Between a robot's chest and its head stands a post that a small servo turns. All heights are from the face of the servo's horn. The horn has a central boss 8 mm across and 1.5 high, and four M2 threads, 4.6 deep, on a 16 circle. A ball bearing, 20 bore and 7 wide, sits from 4.5 to 11.5, and its housing ends level with it. At 81 the post carries the head's bracket, which is 44 across, with four M3 clearance holes on a 35 circle and a spigot 20.8 across and 2 long. The horn's screws can only be reached from above, before the bracket goes on. Expect 3 N m of twist or bending. Three are built a year, for a dry cabin.

Every fit lies on one axis, so the post is turned from 7075-T6 and anodised, and the bearing's seat runs true with the horn's pilot.

The lower end is a solid floor, 16 thick, with an 8.04 pilot for the boss. M2 × 20 screws pass it and take 4 mm of thread. The journal is 19.975, which leaves room for adhesive in the bearing, and a 23 mm shoulder stops against the inner ring only. The barrel starts 1.5 above the bearing, so it can't rub on the housing.

The bore is 21 because the screw heads on the 16 circle reach 19.8 across and have to come down it. It also takes the bracket's spigot. With the barrel at 28 the wall is 3.5, and 3 N m of bending gives 2 MPa, so strength decides nothing here. The flange is 44 across and 6 thick, tapped for the four M3 screws.

CAD program (CadQuery, mm):

```python
"""Neck post. z = 0 is the face of the yaw servo's horn."""

import cadquery as cq

LEAD_IN = 0.3
SLIP = 0.04
BOND = 0.025
METRIC = {2: (0.4, 2.4, 3.8, 2), 2.5: (0.45, 2.9, 4.5, 2.5), 3: (0.5, 3.4, 5.5, 3), 4: (0.7, 4.5, 7, 4)}
SMALL = dict(boss=8, boss_h=1.5, pcd=16, bearing=(20, 32, 7))
BEARING_LIFT = 4.5
SPINDLE_L = 13
NECK_D, NECK_BORE, NECK_HORN_Z, NECK_TOP, NECK_FLANGE, NECK_PCD = 28, 21, 1413, 1494, 44, 35


def bevelled(profile):
    """A turned profile (diameter, z) or (diameter, z, chamfer) as corners (radius, z)."""
    at, out = [cq.Vector(p[0] / 2, p[1]) for p in profile], []
    for k, p in enumerate(profile):
        ends = [at[k] + (at[j % len(at)] - at[k]).normalized() * p[2] for j in (k - 1, k + 1)] if len(p) > 2 else [at[k]]
        out += [(end.x, end.y) for end in ends]
    return out


def spindle_seat(servo):
    """The end of a twist spindle that sits on the horn and in the bearing."""
    bore, _, wide = servo["bearing"]
    boss, boss_h = servo["boss"], servo["boss_h"]
    return [(0, boss_h + 0.5), (boss + SLIP, boss_h + 0.5), (boss + SLIP, 0, LEAD_IN), (bore - BOND, 0, 0.5), (bore - BOND, BEARING_LIFT + wide), (bore + 3, BEARING_LIFT + wide)]


NECK_PROFILE = [*spindle_seat(SMALL), (SMALL["bearing"][0] + 3, SPINDLE_L), (NECK_D, SPINDLE_L, 0.5), (NECK_D, NECK_TOP - NECK_HORN_Z - 6), (NECK_FLANGE, NECK_TOP - NECK_HORN_Z - 6, 0.5),
                (NECK_FLANGE, NECK_TOP - NECK_HORN_Z, 0.5), (NECK_BORE, NECK_TOP - NECK_HORN_Z, 0.5), (NECK_BORE, SPINDLE_L + 3), (0, SPINDLE_L + 3)]

result = (
    cq.Workplane("XZ")
    .polyline(bevelled(NECK_PROFILE))
    .close()
    .revolve(360, (0, 0), (0, 1))
    .copyWorkplane(cq.Workplane("XY"))
    .polarArray(SMALL["pcd"] / 2, 45, 360, 4)
    .circle(METRIC[2][1] / 2)
    .cutBlind(SPINDLE_L + 3)
    .copyWorkplane(cq.Workplane("XY", origin=(0, 0, NECK_TOP - NECK_HORN_Z)))
    .polarArray(NECK_PCD / 2, 45, 360, 4)
    .circle(3 / 2)
    .cutBlind(-6)
)
```
